A cylinder switch has to be set along an air cylinder and clamped there. It needs a rail that bridges two end blocks. Positions run from the unit's front face.

- Front block, 0 to 25 mm: slot 8.5 mm wide and 7 deep, with an M2.5 thread in its floor at 16.5 mm. The screw's head is 4.7 mm across.
- Rear block, from 162 mm: the same slot. From 169 to 171 mm two ledges cross its sides, 1.8 mm above the floor and 6.5 mm apart.
- Switch: 30 mm long, from 138 to 168 mm, for T-slot 8. It is 6.2 mm wide below and 4.9 at its neck, slides in from the rear, and its set screw lifts it against the rail's lips.
- The rail must stay inside the slots, held at both ends yet free to grow at up to 100 °C.

800 rails a year.

A stocked 6063 T-slot extrusion, 8.3 x 6.2 mm, drops into the 8.5 mm slots and lies 0.8 mm below their edges. Its mouth of 5.1 mm and inside width of 6.4 mm suit the switch. The floor is 1.6 mm thick and the lips 1 mm. Sawing to length leaves only small cuts to mill, and the rail is then anodised.

One screw at the front fixes the rail. It passes through a 2.9 mm hole and its head rests on the floor, in a cross notch 6.5 mm wide.

At the rear the full section ends at 167 mm, clear of the ledges. Only the floor runs on, as a tongue 4 mm long with 2 mm of it under the ledges and 0.2 mm of play. This holds the rear end down without a second screw and lets the rail slide as it warms.

The model, in build123d:

```python
"""Sensor rail. Along z, open toward +y. z = 0 is its front end, 2 mm behind the unit's front face."""

from build123d import *

RAIL_W, RAIL_H, RAIL_L, RAIL_AT = 8.3, 6.2, 165, 2
RAIL_FLOOR, RAIL_LIP, RAIL_R = 1.6, 1, 0.4
TONGUE_L = 4  # the floor runs on under the rear block's ledges, where it slides as the rail grows with heat or the block is drawn off
T_MOUTH, T_WIDTH = 5.1, 6.4
NOTCH_AT, NOTCH_W = 16.5, 6.5  # from the front face; the rail's screw sits in it
RAIL_HOLE = 2.9
UP = (Align.CENTER, Align.CENTER, Align.MIN)
DOWN = (Align.CENTER, Align.CENTER, Align.MAX)


def rail_section():
    base = (Align.CENTER, Align.MIN)
    with BuildSketch() as section:
        Rectangle(RAIL_W, RAIL_H, align=base)
        with Locations((0, RAIL_FLOOR)):
            Rectangle(T_WIDTH, RAIL_H - RAIL_FLOOR - RAIL_LIP, align=base, mode=Mode.SUBTRACT)
            Rectangle(T_MOUTH, RAIL_H, align=base, mode=Mode.SUBTRACT)
        rows = section.vertices().group_by(Axis.Y)
        fillet(rows[0] + rows[1] + rows[-1], RAIL_R)
    return section.sketch


with BuildPart() as rail:
    extrude(rail_section(), RAIL_L + TONGUE_L)
    with Locations((0, RAIL_FLOOR, RAIL_L)):  # leaves the floor as a tongue
        Box(2 * RAIL_W, RAIL_H, TONGUE_L, align=(Align.CENTER, Align.MIN, Align.MIN), mode=Mode.SUBTRACT)
    with Locations(Plane((0, RAIL_FLOOR, NOTCH_AT - RAIL_AT), x_dir=(1, 0, 0), z_dir=(0, 1, 0))):
        Box(2 * RAIL_W, NOTCH_W, RAIL_H, align=UP, mode=Mode.SUBTRACT)
        Cylinder(RAIL_HOLE / 2, RAIL_FLOOR, align=DOWN, mode=Mode.SUBTRACT)

result = rail.part
```
